In the 3 mm ABS side wall of a robot's body, an opening 180 mm wide and 370 mm high, with 10 mm corners, is closed by a flush ABS cover of the same thickness, and something behind the wall must support the cover's rim and receive its screws. Relative to the opening's middle, the six M4 screws sit at 81 mm to either side, at heights 0 and ±150 mm; a hand and a 100 × 70 mm circuit board must still pass. Temperatures run from 5 to 40 °C, disinfectant may splash, the cover comes off at every service, and 200 robots are built a year.

Screws that are undone at every service need metal threads, which a 3 mm ABS wall cannot hold. I use a flat ring of 1.9 mm aluminium 5052-H32 with six pressed-in M4 nuts, laser-cut and anodised against splashes.

The ring laps 12 mm behind the wall all round, where it is bonded, and shows an 18 mm ledge inside the opening. The cover is as thick as the wall, so on this ledge it lies flush once the ledge is packed up by the thickness of the adhesive. The screws at 81 mm fall in the middle of the ledge, 9 mm from either edge. Outside it measures 204 × 394 mm; the clear way is 144 × 334 mm, enough for the board and a hand.

ABS expands more than aluminium. From 20 to 40 °C the difference over 394 mm is about 0.4 mm, so the adhesive must be elastic. Each end moves by half of that, 0.2 mm, for which I allow a layer 0.5 mm thick. It sets the ring back by as much, and the cover would lie 0.5 mm too deep; a 0.5 mm plastic strip, stuck to the ledge and pierced for the screws, brings it flush.

The model, in CadQuery:

```python
"""Service frame."""

import cadquery as cq

SHEET = 1.9
CLINCH = {3: (4.2, 6.3, 1.5), 4: (5.4, 7.9, 2), 5: (6.4, 8.7, 2), 6: (8.7, 11, 4)}  # hole, body, height
SERVICE = (180, 370, 10)
SERVICE_LAP = 12
SERVICE_LIP = 18
SERVICE_SCREWS = [(x, y) for x in (-81, 81) for y in (-150, 0, 150)]


def service_plate(grow):
    return (
        cq.Workplane("XY")
        .rect(SERVICE[0] + 2 * grow, SERVICE[1] + 2 * grow)
        .extrude(-SHEET)
        .edges("|Z")
        .fillet(SERVICE[2] + min(max(grow, -1), 1))
    )


screw_holes = (
    cq.Workplane("XY")
    .pushPoints(SERVICE_SCREWS)
    .circle(CLINCH[4][0] / 2)
    .extrude(-SHEET)
)

frame = service_plate(SERVICE_LAP).cut(service_plate(-SERVICE_LIP)).cut(screw_holes)

result = frame
```
